A video processor on the underside of a drone's main board gives off 2 W, and this part must carry that heat out through the belly. With zero at the processor's middle on the board's underside (x left, y aft, mm), the processor is 12 × 12 and 1.2 deep, under a soft pad 0.6 thick. The board has screw holes at (11.5, −8.5), (−11.5, −8.5) and (−11.5, 19.5). The belly's opening runs from x −13 to 13 and y −11 to 23; its floor lies from 5.4 to 6.5 below the board. Guard ribs 1.2 wide cross it at y −3 and 7, and reach 7.6 below the board. A camera 5 across at (0, 16.5) and a sensor 2.5 × 4.9 at (7.5, 16.5) must look straight down. Air is at up to 35 °C, moved by the rotors. Make 100,000 a year.

With 2 W to shed, a flat plate in the opening offers about 9 cm². At 25 W/m²K in the rotors' wash it would run 90 K over the air. Nine fins, 1.1 mm thick and 2 mm high, bring the area to about 17 cm² and the rise to 47 K. In still air it will be hotter, and that needs a test.

Fins, posts and pedestal in one piece suit die-cast A380. The plate is 1.2 mm thick and overlaps the opening's edge by 1.3 mm. A 12 mm pedestal rises to 0.5 mm from the processor and squeezes the pad by a sixth. Three posts meet the board and are drilled and tapped M1.6 after casting.

The fins end 0.2 mm short of the guard ribs' depth, and they are notched where the ribs cross. This doesn't keep a hand off the metal: a fingertip 12 mm across dips 1.9 mm into the 8.8 mm between the ribs, and no rib crosses the last 15 mm of the opening. In air at 35 °C the fins reach 82 °C, and bare metal burns skin within a second from about 70 °C. In still air, at some 10 W/m²K, 2 W would take them 118 K over the air. The main board's designer is therefore asked to hold the processor to 0.4 W while the rotors stand still, and to switch it off as soon as it reads 60 °C, until they turn again. In free air 0.4 W would hold the sink there (10 W/m²K × 17 cm² × 25 K = 0.43 W), but when the drone stands on its feet the fins hang 5.6 mm over the ground, and so thin a layer of still air takes only about 0.1 W (5 W/m²K × 9 cm² × 25 K). The other 0.3 W would warm the sink (5.7 g × 0.96 J/gK = 5.5 J/K) by 3 K a minute and past 70 °C within four, so switching off can't wait. The price is that a drone waiting on the ground in such air loses its picture after nearly seven minutes, and one that lands with a hot sink loses it at once.

Just after a flight the sink is still at up to 82 °C, and on the ground it takes some 13 minutes to fall to 60 °C (5.5 J/K ÷ 0.0045 W/K × ln(47/25) = 770 s). The belly's designer is therefore asked for a hot-surface mark, 7 mm high and moulded 0.3 mm deep, in the 9 mm between the opening and the air outlets behind it. The manual must say to switch the drone off and let it cool for 15 minutes before this metal is touched. Mark and manual only warn: until then a touch can still burn. Five fins stop early to clear the view of camera and sensor, which look through two openings in the plate.

The model, in CadQuery:

```python
"""Heat sink. z points up; the origin lies 3 mm aft of the processor's middle and 13 mm below the board's underside."""

import math
import cadquery as cq

WALL = 1.1
DRAFT = math.tan(math.radians(1))
BELLY = 6.5
BELLY_RIB_Y, BELLY_RIB = (-16.0, -6.0, 4.0, 14.0), (34.0, 1.2, 1.1)  # length, width, height
BOARD_Z = 13.0
SINK_W, SINK_Y, SINK_T, FIN_T, FIN_H, FIN_PITCH = 26.0, (-14.0, 20.0), 1.2, 1.1, 2.0, 2.9
SINK_POSTS, SINK_HOLE = [(11.5, -11.5), (-11.5, -11.5), (-11.5, 16.5)], 3.5
CHIP_Y, CHIP_W, CHIP_T, PAD_T = -3.0, 12.0, 1.2, 0.6
EYE_Y, EYE_D, RANGE_X, RANGE_SIZE = 13.5, 5.0, 7.5, (2.5, 4.9, 1.56)
M16 = 1.6


def slab(width, length, r, at, *levels):
    """A rounded rectangle about a point, raised through levels, each a (height, inset)."""
    sketches = [
        cq.Sketch()
        .rect(width - 2 * inset, length - 2 * inset)
        .vertices()
        .fillet(r - inset)
        .moved(cq.Location((at[0], at[1], z)))
        for z, inset in levels
    ]
    return cq.Workplane("XY").placeSketch(*sketches).loft(ruled=True)


def placed(body, points):
    """Copies of a body at points of the XY plane."""
    return cq.Workplane("XY").pushPoints(points).eachpoint(lambda loc: body.moved(loc))


floor, top = BELLY + WALL, BELLY + WALL + SINK_T
y0, y1 = SINK_Y
w, l, _ = RANGE_SIZE

# base plate
part = slab(SINK_W, y1 - y0, 2, (0, (y0 + y1) / 2), (floor, -1.3), (top, -1.2))

# fins, notched where the belly ribs pass
half = BELLY_RIB[1] / 2
notch = (
    cq.Workplane("YZ")
    .polyline([
        (-half - 0.45, floor - FIN_H - 0.1),
        (half + 0.45, floor - FIN_H - 0.1),
        (half + 0.25, floor + 0.2),
        (-half - 0.25, floor + 0.2),
    ])
    .close()
    .extrude(SINK_W, both=True)
)
notches = placed(notch.val(), [(0, y) for y in BELLY_RIB_Y if y0 < y < EYE_Y - 5])

for k in range(-4, 5):
    x, end = k * FIN_PITCH, y1 - 0.3 if abs(k) == 4 or k < -1 else EYE_Y - 5
    start, stop = y0 + 0.5, end - 0.2
    fin = slab(FIN_T, stop - start, 0.3, (x, (start + stop) / 2), (floor - FIN_H, 0.03), (floor + 0.1, -0.12))
    part = part.union(fin.cut(notches))

# processor pad
part = part.union(
    slab(CHIP_W, CHIP_W, 1.5, (0, CHIP_Y), (top - 0.1, 0), (BOARD_Z - CHIP_T - PAD_T + 0.1, 0.3))
)

# screw posts
post_h = BOARD_Z - top + 0.1
post = cq.Solid.makeCone(1.8 + 3 * DRAFT * post_h, 1.8, post_h, cq.Vector(0, 0, top - 0.1))
part = part.union(placed(post, SINK_POSTS))

# camera and range sensor windows
eye = cq.Solid.makeCone((EYE_D + 1.2) / 2, (EYE_D + 0.8) / 2, SINK_T + 0.2, cq.Vector(0, EYE_Y, floor - 0.1))
part = part.cut(cq.Workplane(obj=eye))
part = part.cut(
    slab(w + 1.6, l + 1.0, 0.8, (RANGE_X, EYE_Y), (floor - 0.1, -0.2), (top + 0.1, 0))
)

# screw holes
hole_z = BOARD_Z - SINK_HOLE
screw = (
    cq.Workplane("XZ")
    .polyline([
        (0, hole_z - 1.05),
        (0.005, hole_z - 1.05),
        (1.25 / 2, hole_z - 0.7),
        (1.25 / 2, hole_z),
        (M16 / 2, hole_z),
        (M16 / 2, BOARD_Z + 1),
        (0, BOARD_Z + 1),
    ])
    .close()
    .revolve(360, (0, 0, 0), (0, 1, 0))
)
part = part.cut(placed(screw.val(), SINK_POSTS))

result = part
```
